200 a year of this one: the rear cover of a small hollow motor in a robot arm's joint. It carries the shaft's rear bearing.

Datum: the motor housing's rear face and the motor's axis. The housing is 62 mm across with a 50.04 bore, and has three M3 threads on a 56 mm circle. The stator starts 2 mm inside the face. The bearing is a 6803 (17 x 26 x 5) and lies from 1.5 mm inside the face to 3.5 behind it. The front bearing locates the shaft, while this one must be pushed forward with 70 N by a wave washer, 21.5 x 25.8, in 1 mm of room. That outweighs the gear's thrust of 43 N.

A magnetic encoder ring of 28 mm turns 6.5 mm behind the face, on a 19.5 mm hub that reaches forward to the bearing. The stator's leads, 3 mm thick, come out 20.5 mm from the axis, midway between two of the threads. Behind it all a circuit board stands on legs over the three screws.

The bearing has to run true to the housing, so the spigot and the bearing's seat are turned in one chucking, from 6061.

The flange is 62 mm across and 6 thick, which leaves 0.5 mm to the encoder ring. A 50 mm spigot, 1.5 high, centres it in the housing and stops 0.5 mm short of the stator.

The seat is 26.02 mm, loose enough for the outer ring to slide under its spring; a press fit would hold it and lose the preload. It is 6 mm deep, 5 for the bearing and 1 for the wave washer. Behind that a ledge 1.5 mm thick takes the 70 N. Its 21 mm opening supports the washer and passes the encoder's 19.5 mm hub.

Three 3.4 mm holes let the board's screws go through into the housing, so the same screws hold both. A 5 mm hole takes the leads in a sleeve.

The model, in CadQuery:

```python
"""Bearing plate. z runs forward along the motor's axis, and the housing's rear face lies at z = -54."""

import cadquery as cq

FLOATING = 0.02  # play of an outer ring that slides in its seat (H7)
CAN_D = 62
CAN_LOW = -54
CAN_PCD = 56
STATOR_D = 50
SHAFT_BEARING = (17, 26, 5)
SHAFT_BEARING_AT = (-32, -57.5)
PRELOAD_SPRING = (21.5, 25.8, 1)
PLATE_LOW = -60
LEADS_R = 20.5
LEADS_D = 5
CLEARANCE = {2.2: 2.4, 2.5: 2.9, 2.9: 3.4, 3: 3.4, 4: 4.5, 5: 5.5, 6: 6.6, 8: 9, 10: 11, 12: 13.5}

PLATE_TOP, SPRING_SEAT = SHAFT_BEARING_AT[1] + SHAFT_BEARING[2], SHAFT_BEARING_AT[1] - PRELOAD_SPRING[2]


def bearing_plate_profile():
    can, seat, spigot, opening = CAN_D / 2, (SHAFT_BEARING[1] + FLOATING) / 2, STATOR_D / 2, PRELOAD_SPRING[0] / 2 - 0.25
    return [
        (opening, PLATE_LOW),
        (can, PLATE_LOW),
        (can, CAN_LOW),
        (spigot, CAN_LOW),
        (spigot, PLATE_TOP - 0.4),
        (spigot - 0.4, PLATE_TOP),
        (seat + 0.4, PLATE_TOP),
        (seat, PLATE_TOP - 0.4),
        (seat, SPRING_SEAT),
        (opening, SPRING_SEAT),
    ]


plate = (
    cq.Workplane("XZ")
    .polyline(bearing_plate_profile())
    .close()
    .revolve(360, (0, 0, 0), (0, 1, 0))
    .copyWorkplane(cq.Workplane("XY", origin=(0, 0, PLATE_TOP)))
    .polarArray(CAN_PCD / 2, 0, 360, 3)
    .hole(CLEARANCE[3])
    .pushPoints([(-LEADS_R, 0)])
    .hole(LEADS_D)  # the winding's leads
)

result = plate
```
